Inside a stuffed toy's belly, a sound unit must be kept apart from the filling and still slide out through a slot in the belly cloth. Sizes are in mm from a point on the cloth's inner face, y toward the tail, z up.

- The unit is 80 long, 56 wide and 28 high. It lies from y = −58 to 22, centred across, with its underside at z = 3.4.
- Behind it, up to y = 62, lie its plug, an anchor tape and a coil of four leads.
- The slot runs from y = −54 to 46 at x = 0.
- The leads leave upward at (11, 56) as a bundle 2.9 across. A cable tie above, with a head 4.7 wide, must not be pulled through.
- The foam round it has a hollow 67 × 129, and a shallow recess 78.2 × 140.2 at the belly.

10,000 are needed a year.

A soft box open toward the belly does this job, and cloth lets the voice through where a moulded tray would block it. The pocket is 1 mm lining cloth, cut flat as a cross on a steel-rule die. Its walls fold down, and four short corner seams close it.

Inside it measures 62 × 124 × 33 mm. That leaves 3 mm beside the unit and 1.6 mm above it, enough to slide it in by hand. At the tail end 40 mm remain for plug, tape and coiled leads. Outside it is 64 × 126 mm, so it stands freely in the foam's hollow.

A flange turns 7 mm outward all round for sewing to the belly, and at 78 × 140 mm it fits the recess. The lead hole is 4 mm across, 6 mm from the end wall. The 2.9 mm bundle threads through it easily, while the tie's head cannot follow. The folds have a 1.5 mm inside radius.

The model, in FreeCAD:

```python
"""Pocket. A cross of lining cloth, folded to a box with a mitred flange; the four seams at its corners are drawn shut"""

import FreeCAD as App
import Part
from FreeCAD import Vector

PLUSH = 1.0  # short plush with its pile, and lining cloth
FOLD_R = 1.5  # inside a fold of lining cloth
POCKET_L = 124
POCKET_W = 62
POCKET_H = 33
POCKET_FLANGE = 8
LEAD_HOLE_D, LEAD_HOLE_IN = 4, 6  # in the pocket's roof, and how far from its end: the leads are threaded through it before they get their plug
CASE_L = 80
BOARD_AT = (0, 14.5, 9.7)
PH_SIDE_FRONT = 6.25
SOCKETS = {"cells": (16, 6, 2), "speaker": (5, 6, 2), "sensors": (PH_SIDE_FRONT - CASE_L / 2, -3.5, 5)}  # on the board: x, y, ways (JST PH)
LEAD_Y = BOARD_AT[1] + SOCKETS["sensors"][1]
POCKET_HOLE = Vector(LEAD_Y, POCKET_L / 2 - LEAD_HOLE_IN, POCKET_H + PLUSH)


def pocket_form(grow, flange=POCKET_FLANGE):
    """All that lies under the pocket and its flange, grown by a thickness."""
    x, y = POCKET_W / 2 + grow, POCKET_L / 2 + grow
    form = Part.makeBox(2 * x, 2 * y, POCKET_H + grow, Vector(-x, -y, 0))
    form = form.makeFillet(FOLD_R + grow, [e for e in form.Edges if e.CenterOfMass.z > 0.01])
    base = Part.makeBox(
        POCKET_W + 2 * flange,
        POCKET_L + 2 * flange,
        grow + POCKET_FLANGE,
        Vector(-POCKET_W / 2 - flange, -POCKET_L / 2 - flange, -POCKET_FLANGE),
    )
    form = form.fuse(base).removeSplitter()
    # where the walls meet the flange
    foot = [
        e
        for e in form.Edges
        if all(abs(v.Z - grow) < 0.01 for v in e.Vertexes)
        and abs(e.CenterOfMass.x) < x + 0.01
        and abs(e.CenterOfMass.y) < y + 0.01
    ]
    return form.makeFillet(FOLD_R + PLUSH - grow, foot)


pocket = pocket_form(PLUSH).cut(pocket_form(0))
pocket = pocket.cut(Part.makeCylinder(LEAD_HOLE_D / 2, 8, POCKET_HOLE - Vector(0, 0, 4)))

result = pocket.removeSplitter()
Part.show(result)
```
